- Guards a motor encoder's circuit board against dust and against 220 V wires that pass close by, at radius 27 mm.
- Datum: the board's rear face and the shaft axis.
- Board: 44 mm round, 1.6 thick. Two M2 x 8 screws with 4 mm heads at (0, ±19.3) hold cap and board together on posts threaded 5 mm deep.
- Connector on the board: 22 mm wide, 4.3 high, centred at x = -14. Its plug goes in from the -x side with the cap already fitted.
- A 10 mm neck turns through the centre. Its spanner flats, from 8.3 to 11.3 mm above the board, must stay free.
- Warm, up to about 100 °C; must not feed a flame.
- 20,000 a year.

It has to insulate, stand the warmth and cost little, so it is moulded in flame-retardant PBT with 1.2 mm walls.

The height is 8 mm, which stops just short of the spanner flats. Inside, 6.8 mm remain over the board and clear the connector by 2.5 mm. The 11 mm centre hole leaves the neck half a millimetre all round.

The plug's mouth is 24 mm wide and 5.8 mm high, and it runs down to the rim. An opening with wall below it would need a slide in the mould; this one needs none.

The screws can't start from the top, as 8 mm of length would never reach the posts. Two wells lead their heads down to seats 2 mm above the board. That leaves 8 - 2 - 1.6 = 4.4 mm in the thread. The wells are 4.6 mm wide for the heads and open to the side, so they leave no thin sliver at the edge.

The model, in CadQuery:

```python
"""Encoder cap."""

from math import radians, tan
import cadquery as cq

CLEAR = {2: 2.4, 2.5: 2.9, 3: 3.4, 4: 4.5}
ENCODER_D = 44
BOARD_BORE = 11
BOARD_SCREW_R = 19.3
HEADER = (4.1, 22, 4.3)
ENCODER_CAP_H, ENCODER_CAP_WALL, ENCODER_CAP_SEAT = 8, 1.2, 2


def lean(height, angle):
    """What a diameter gains over a drafted wall."""
    return 2 * height * tan(radians(angle))


def inside_corner(edge):
    """The sharp hollow edges of a casting or moulding."""
    center = edge.Center()
    x, y, z = abs(center.x), abs(center.y), center.z
    ceiling = abs(z - (ENCODER_CAP_H - ENCODER_CAP_WALL)) < 0.01
    well_floor = abs(z - ENCODER_CAP_SEAT) < 0.01 and y < 21.5
    mouth = abs(z - (HEADER[2] + 1.5)) < 0.01 and 11 < y < 12
    well_to_wall = 3.4 < x < 3.7 and 20 < y < 21 and 2.5 < z < 4.5
    return ceiling or well_floor or mouth or well_to_wall


BOARD_SCREWS = [(0, BOARD_SCREW_R), (0, -BOARD_SCREW_R)]
WELLS = [(0, BOARD_SCREW_R + 3), (0, -BOARD_SCREW_R - 3)]


def encoder_cap_room():
    """The inside of the cap with the mouth for the plug, less the two screw wells."""
    inner, depth = ENCODER_D - 2 * ENCODER_CAP_WALL, ENCODER_CAP_H - ENCODER_CAP_WALL
    room = cq.Workplane(obj=cq.Solid.makeCone(inner / 2, (inner - lean(depth, 1)) / 2, depth))
    mouth = (
        cq.Workplane("XY")
        .center(-ENCODER_D / 2, 0)
        .rect(ENCODER_D / 2, HEADER[1] + 2)
        .extrude(HEADER[2] + 1.5, taper=3)
    )
    width = 4.6 + 2 * ENCODER_CAP_WALL
    wells = (
        cq.Workplane("XY")
        .pushPoints(WELLS)
        .slot2D(6 + width, width, 90)
        .extrude(depth, taper=-1)
    )
    return room.union(mouth).cut(wells)


cap = cq.Workplane(
    obj=cq.Solid.makeCone(ENCODER_D / 2, (ENCODER_D - lean(ENCODER_CAP_H, 1)) / 2, ENCODER_CAP_H)
)
cap = cap.edges(">Z").fillet(1).cut(encoder_cap_room())
cap = cap.cut(
    cq.Workplane("XY", origin=(0, 0, ENCODER_CAP_SEAT))
    .pushPoints(WELLS)
    .slot2D(6 + 4.6, 4.6, 90)
    .extrude(ENCODER_CAP_H, taper=-1)
)
cap = cap.edges().filter(inside_corner).fillet(ENCODER_CAP_WALL / 3)
cap = cap.cut(
    cq.Workplane("XY").pushPoints(BOARD_SCREWS).circle(CLEAR[2] / 2).extrude(ENCODER_CAP_H)
)
cap = cap.cut(cq.Workplane("XY").circle(BOARD_BORE / 2).extrude(ENCODER_CAP_H))

result = cap
```
